A terminal block sits on the outside of a ring-shaped transformer and is pulled outward by its cables. At each end it has a foot that must be tied to the ring.

- The foot is about 6 mm wide round the ring, 37 mm high along the ring's axis and 1.9 mm thick at its crowned middle.
- The ring under it is taped, 69.4 mm outside, 33.2 mm in the bore and about 44 mm high, with rounded edges.
- Straight outward pull: 28 N at each end of the foot, square to it.
- In the bore, no more than 0.5 mm of thickness is free.
- It must not conduct, since it lies close to the winding and to the conductor in the bore.
- Another tape covers it later. Service is at up to 50 °C.
- 60,000 a year, two per transformer.

Steel strap would be strong enough, but it would form a shorted turn round the core, so the tie must be an insulator. It must also hardly stretch, or the foot would lift before the tie took load.

Self-adhesive glass-cloth tape does both. Two turns of 6 x 0.15 mm tape go over the foot and through the bore, so the build is 0.3 mm. The 6 mm width matches the foot's.

Each turn is laid at 25 N, so the two hold 50 N. With 28 N from the cables, a leg carries at most about 78 N. Over 6 x 0.3 mm that is 43 MPa; I expect the two turns to bear about 300 N, to be tested.

The band follows the foot's crown, so its tension presses along the foot's length and not only at the tips.

CAD program (CadQuery, mm):

```python
"""Foot binding."""

import cadquery as cq

core_id = 39
core_od = 64.5
core_h = 39
cup_wall = 0.8
cup_edge = 1.3
cup_play = 0.4
winding_t = 0.8
mean_r, core_build = (core_od + core_id) / 4, (core_od - core_id) / 2
cup_w, cup_h = core_build + 2 * (cup_play + cup_wall), core_h + 2 * cup_wall  # over both cups
winding_r, bore_r = mean_r + cup_w / 2 + winding_t, mean_r - cup_w / 2 - winding_t
winding_top = cup_h / 2 + winding_t
crowding = winding_r / bore_r
film_ply = 0.05
pvc_ply = 0.13
film_t = 4 * film_ply  # polyester, twice round, half lapped
seat_t = 2 * pvc_ply  # PVC under the block, half lapped
foot_t = 1.9
binding_w, binding_t = 6, 0.3


def ring(lapped=0, plain=0, crown=foot_t):
    """The wound ring under a build of lapped tape and of plain turns, its outer wall crowned."""
    outer, inner, corner = plain + lapped, plain + lapped * crowding, cup_edge + winding_t
    wall_r = winding_r + outer + crown / 3
    section = (
        cq.Workplane("XZ")
        .moveTo(wall_r, winding_top + outer)
        .lineTo(bore_r - inner, winding_top + inner)
        .lineTo(bore_r - inner, -winding_top - inner)
        .lineTo(wall_r, -winding_top - outer)
        .threePointArc((winding_r + outer + crown, 0), (wall_r, winding_top + outer))
        .close()
        .val()
    )
    section = section.fillet2D(corner + inner, cq.Workplane(obj=section).vertices("<X").vals())
    section = section.fillet2D(corner + outer, cq.Workplane(obj=section).vertices(">X").vals())
    return cq.Workplane("XZ").add(section).toPending().revolve(360, (0, 0), (0, 1))


def bound():
    """A binding with all that it encloses, toward -x."""
    slab = cq.Workplane("XY").box(core_od, binding_w, 2 * core_h).translate((-core_od / 2, 0, 0))
    return ring(film_t + seat_t, binding_t).intersect(slab)


result = bound().cut(ring(film_t + seat_t))
```
